- The core of a strap winch's drum. It joins two flanges and turns on a fixed sleeve.
- Datum: the inner face of the crank-side wall. The other wall is 77.9 mm away. The sleeve, 15.875 mm outside, fills the whole distance.
- Gear flange: 2.66 mm thick at its bore, with its strap side at 13.8 mm.
- Plain flange: 1.9 mm thick, with its strap side at 65 mm. Both bores are 19.2 mm.
- The strap is 50 mm wide and winds directly on this part. Its anchor tube stands beside it, and needs the strap's 1 mm between the two; the tube's near side is 12.1 mm from the axis.
- Strap pull 4.45 kN; torque into the gear flange up to 118 N m.
- The walls limit the drum's end float.
- 60,000 a year, in salt spray.

The anchor tube leaves a radius of about 11.1 mm, which 7/8 inch tube (22.2 mm) fills. Over a 16.1 mm bore the wall is 3.1 mm, and 118 N m twists it to 76 MPa. S355 carries that, and it welds.

Each end is turned down to 19 mm. This leaves shoulders 51.2 mm apart, which set the flanges' distance and take a ring projection weld. Such a weld leaves no bead where the strap winds.

The ends run on past the flanges to a total length of 77.4 mm. They bear on the sleeve close to the walls, and keep the drum to 0.25 mm of float at each side.

The tube is sawn and turned. The bore is reamed after welding, because the heat may draw it in, and it runs greased with about 0.2 mm of play. The welded drum is then zinc plated.

The part in CadQuery (millimetres):

```python
"""Hub. Its z starts at the end by the other wall, 77.67 mm from the datum, and runs toward the crank side.
The sizes named _Y count from midway between the walls, away from the crank side."""

import cadquery as cq

SHEET = 3.04
WIDTH = 84
OUTSIDE = WIDTH / 2
INSIDE = OUTSIDE - SHEET
GEAR_T = 6.35
GEAR_Y = -36
FLANGE_T = 2.66
DISH_H = 1.8
PLAIN_Y = 26
HUB_D = 22.225
HUB_END_D = 19
HUB_BORE = 16.1
HUB_GAP = 0.25
FLANGE_Y = GEAR_Y + GEAR_T
DRUM_ROOM = PLAIN_Y - FLANGE_Y - DISH_H - FLANGE_T
HUB_L, HUB_FAR_END = 2 * (INSIDE - HUB_GAP), INSIDE - HUB_GAP - PLAIN_Y

hub = (
    cq.Workplane("XY")
    .circle(HUB_END_D / 2)
    .extrude(HUB_L)
    .union(
        cq.Workplane("XY", origin=(0, 0, HUB_FAR_END))
        .circle(HUB_D / 2)
        .extrude(DRUM_ROOM)
    )
    .faces(">Z")
    .workplane()
    .hole(HUB_BORE)
)

result = hub
```
